An air gripper's cylinder needs its lower end closed. This part sits between the housing and the robot's adapter; 500 a year. Datum: the gripper's axis, with angles about it, anticlockwise as seen from the housing.
- Housing face: 65 mm diameter, cylinder mouth 46.6 mm. M3 threads on a 56 mm circle at 14, 60, 120, 166, 194, 254, 297 and 346°. Two 3 mm dowels at 135 and 315° on that circle stand 2 mm proud.
- Seal: 1.5 mm nitrile gasket, 46.4 to 49.4 mm, with 6.4 mm lugs round two 3 mm air passages at radius 26.4, 74 and 106°. Unused passages must be closable.
- Adapter: M5 bolts at 90, 210 and 330°, 4 mm dowels at 0 and 180°, same circle. All pass through this part; the dowels locate in the housing.
- M8 switches pass at radius 31, 30, 150 and 270°; 4 mm switches at radius 28, 227 and 239°.
- 8 bar inside; the piston stops against it.
- At most 5 mm thick.

A 4 mm disc of 7075-T6 is enough. Taken as a plate resting on the screw circle, 8 bar bends its middle, 3.7 mm thick, with 1.25 × 0.8 × 28² / 3.7² = 57 MPa. It is parted from bar, faced, milled and anodised.

The gasket lies in a groove 1.1 mm deep. The flange therefore seats metal on metal and squeezes the 1.5 mm sheet by 27%, however hard the screws are pulled. Beside each air passage the groove's inner wall swells outwards to back the gasket towards the cylinder.

One dowel enters a reamed hole. The other enters a slot 3.6 mm long that points at the first, so it only sets the angle and their distance may stray by 0.3 mm.

The screws are countersunk to leave the mounting face flat, and a 0.3 mm relief makes the flange sit on its outer ring. The air passages take M3 grub screws. Open notches let the switches and their cables out.

The part in CadQuery (millimetres):

```python
"""Flange."""

from math import cos, radians, sin
import cadquery as cq

JAW_ANGLES = (270, 150, 30)  # jaws 1, 2 and 3
FLAT_ANGLES = (90, 330, 210)  # each flat lies opposite a jaw
EDGE = 0.3
FINE_EDGE = 0.2
FLANGE_T = 4
BARREL_D = 65
BOLT_CIRCLE = 56  # three M5 bolts, ISO 273 medium holes
BOLT_HOLE = 5.5
NOTCH_ANGLE = 231
NOTCH_R, NOTCH_W, NOTCH_SHIFT = 29.2, 9.6, 1.1
C_GROOVE_D, C_GROOVE_R, C_GROOVE_PITCH = 4.2, 27.8, 5.8
PORT_ANGLES = (106, 74)
RISER_R = 26.4
GRUB = 3
FLANGE_SCREW_ANGLES = (14, 60, 120, 166, 194, 254, 297, 346)  # the sixth stands aside for the C-grooves
FLANGE_HOLE = 3.4
FLANGE_SINK = 6.9
FLANGE_RELIEF_D, FLANGE_RELIEF = 45, 0.3
DOWEL_ANGLES = (135, 315)
DOWEL_D = 3
DOWEL_Z = 2
DOWEL_SLOT_L, DOWEL_PLAY = 3.6, 0.03  # the first dowel locates the flange; the second only clocks it, in a slot that points at the first
LOCATOR_ANGLES = (0, 180)
LOCATOR_WAY = 4.3  # the adapter's 4 mm dowels pass the flange freely
REAM_ROOM = 0.7  # drilled hole under a reamed one
SEAT_ID, SEAT_OD, SEAT_DEPTH, SEAT_LUG = 44.8, 49.6, 1.1, 7.4  # the gasket's groove: 85% full at 27% squeeze, 15% on thin sheet
BACKING_D, BACKING_R = 12, 23.1  # the groove's inner wall swells to back the gasket between each riser and the cylinder
SENSOR_R = 31
SENSOR_WAY = 8.3
TOP = cq.Workplane("XY", origin=(0, 0, FLANGE_T))
BOTTOM = cq.Workplane(cq.Plane((0, 0, 0), (1, 0, 0), (0, 0, -1)))


def turned(x, y, angle):
    a = radians(angle)
    return x * cos(a) - y * sin(a), x * sin(a) + y * cos(a)


def ring(radius, angles):
    return [turned(radius, 0, angle) for angle in angles]


def from_below(points):
    return [(x, -y) for x, y in points]


BOLTS = ring(BOLT_CIRCLE / 2, FLAT_ANGLES)
SENSORS = ring(SENSOR_R, JAW_ANGLES)
FLANGE_SCREWS = ring(BOLT_CIRCLE / 2, FLANGE_SCREW_ANGLES)
DOWELS = ring(BOLT_CIRCLE / 2, DOWEL_ANGLES)
LOCATORS = ring(BOLT_CIRCLE / 2, LOCATOR_ANGLES)
C_GROOVES = [turned(C_GROOVE_R, NOTCH_SHIFT + side * C_GROOVE_PITCH / 2, NOTCH_ANGLE) for side in (-1, 1)]
RISERS = ring(RISER_R, PORT_ANGLES)
BACKINGS = ring(BACKING_R - BACKING_D / 2, PORT_ANGLES)
SEAT_LUGS = ring(BACKING_R + SEAT_LUG / 2, PORT_ANGLES)


def gasket_groove():
    groove = (
        TOP.circle(SEAT_OD / 2)
        .extrude(-SEAT_DEPTH)
        .pushPoints(SEAT_LUGS)
        .circle(SEAT_LUG / 2)
        .extrude(-SEAT_DEPTH)
        .cut(TOP.circle(SEAT_ID / 2).extrude(-SEAT_DEPTH))
    )
    for x, y in BACKINGS:
        groove = groove.cut(TOP.moveTo(x, y).circle(BACKING_D / 2).extrude(-SEAT_DEPTH))
    return groove


relief = cq.Workplane("XY").circle(FLANGE_RELIEF_D / 2).extrude(FLANGE_RELIEF)
notch = (
    cq.Workplane("XY")
    .transformed(rotate=(0, 0, NOTCH_ANGLE))
    .moveTo(NOTCH_R + NOTCH_W / 2, NOTCH_SHIFT)
    .rect(NOTCH_W, NOTCH_W)
    .extrude(FLANGE_T)
)

flange = (
    cq.Workplane("XY")
    .circle(BARREL_D / 2)
    .extrude(FLANGE_T)
    .edges("%CIRCLE")
    .chamfer(FINE_EDGE)
    .cut(relief)
    .cut(notch)
    .copyWorkplane(TOP)
    # The notch's C-grooves and the three ways for the inductive switches
    .pushPoints(C_GROOVES)
    .hole(C_GROOVE_D)
    .pushPoints(SENSORS)
    .hole(SENSOR_WAY)
    .cut(gasket_groove())
    .pushPoints(BOLTS)
    .hole(BOLT_HOLE)
    .pushPoints(RISERS)
    .hole(GRUB)
    .copyWorkplane(BOTTOM)
    .pushPoints(from_below(LOCATORS))
    .cskHole(LOCATOR_WAY, LOCATOR_WAY + 2 * EDGE, 90)
    .pushPoints(from_below(FLANGE_SCREWS))
    .cskHole(FLANGE_HOLE, FLANGE_SINK, 90)
)

# A reamed hole and a slot for the body's dowels, each with a lead-in
dowel_depth = FLANGE_T - DOWEL_Z
slot_x, slot_y = DOWELS[1]
flange = (
    flange.copyWorkplane(TOP)
    .pushPoints(DOWELS[:1])
    .hole(DOWEL_D - FINE_EDGE, dowel_depth + REAM_ROOM)
    .pushPoints(DOWELS[:1])
    .cskHole(DOWEL_D, DOWEL_D + 2 * EDGE, 90, dowel_depth + FINE_EDGE)
    .pushPoints(DOWELS[1:])
    .slot2D(DOWEL_SLOT_L, DOWEL_D + DOWEL_PLAY, DOWEL_ANGLES[1])
    .cutBlind(-dowel_depth - FINE_EDGE)
    .edges(
        cq.selectors.BoxSelector(
            (slot_x - DOWEL_SLOT_L / 2 - EDGE, slot_y - DOWEL_SLOT_L / 2 - EDGE, FLANGE_T - EDGE),
            (slot_x + DOWEL_SLOT_L / 2 + EDGE, slot_y + DOWEL_SLOT_L / 2 + EDGE, FLANGE_T + EDGE),
            boundingbox=True,
        )
    )
    .chamfer(EDGE)
)

result = flange
```
